On a robot arm, a tube is held in a joint housing by twelve countersunk screws. This part covers the screws and seals the joint. Measure from the step where the housing's 108 mm neck ends.

- Housing socket: 104 mm across from 0 to 15 mm, with a 2 mm bevel at its end.
- Screw heads: in 12 mm countersinks centred at 8 mm, 0.4 mm under the surface.
- Painted tube: 90 mm across from 17 mm onward.
- It must wait on the tube while the housing is shrunk on hot, then slide into place by hand, and come off again for service.
- IP54, no fastener in sight, and nothing hard or sharp where people touch the arm.
- 6,000 a year.

A soft ring that holds by its own stretch needs no fastener and seals as it grips, so I mould it in TPE.

It has two sealing zones. The skirt's bore is 103 mm on the 104 mm socket, stretched by 0.5 mm on the radius. The lip narrows to 88 mm on the 90 mm tube, 1 mm on the radius or about 2%, which a hand can still push along. Between them the inside follows the socket's bevel.

The collar is 24 mm long and 112 mm across, with 4.4 mm of soft wall over the middle of the screws, thinning to 2 mm at the edge of their heads toward the tube. It stands 2 mm proud of the neck, then slopes down to the tube. Inside and outside both narrow toward the tube, so core and cavity part at the wide end without slides.

CAD program (FreeCAD, mm):

```python
"""Collar. Its z runs from the joint's axis toward the tube; the step where the neck ends is at z = 65."""

import math
import FreeCAD as App
import Part
from FreeCAD import Vector

TUBE_R = 45
COLLAR_R, COLLAR_FROM, COLLAR_KNEE, COLLAR_TO = 56, 65, 75, 89
COLLAR_GRIP, COLLAR_SEAL = 1, 0.5  # it seals at both ends: its lip is stretched over the tube, and its skirt over the socket, by so much
SOCKET_R = 52
SOCKET_TO = 80
SOCKET_BEVEL = 2


def broken(corners):
    """Corners (r, z) as they are; (r, z, c) is chamfered by c."""
    points = []
    for i, (r, z, *c) in enumerate(corners):
        for other in (corners[i - 1], corners[(i + 1) % len(corners)]) if c else ():
            share = c[0] / math.dist((r, z), other[:2])
            points.append((r + (other[0] - r) * share, z + (other[1] - z) * share))
        points += [] if c else [(r, z)]
    return points


def section(*corners):
    """Half the section of a round body, through corners (r, z)."""
    points = [Vector(r, 0, z) for r, z in broken(corners)]
    return Part.Face(Part.makePolygon(points + points[:1]))


collar = section(
    (COLLAR_R, COLLAR_FROM), (COLLAR_R - 0.2, COLLAR_KNEE, 1.5), (TUBE_R + 3, COLLAR_TO - 2.5), (TUBE_R + 2.8, COLLAR_TO, 0.6), (TUBE_R - COLLAR_GRIP, COLLAR_TO),
    (TUBE_R, SOCKET_TO + 4), (SOCKET_R - SOCKET_BEVEL - 4, SOCKET_TO + 4), (SOCKET_R - COLLAR_SEAL - 0.15, SOCKET_TO - SOCKET_BEVEL + COLLAR_SEAL), (SOCKET_R - COLLAR_SEAL, COLLAR_FROM),
).revolve(Vector(0, 0, 0), Vector(0, 0, 1), 360)

result = collar
Part.show(result)
```
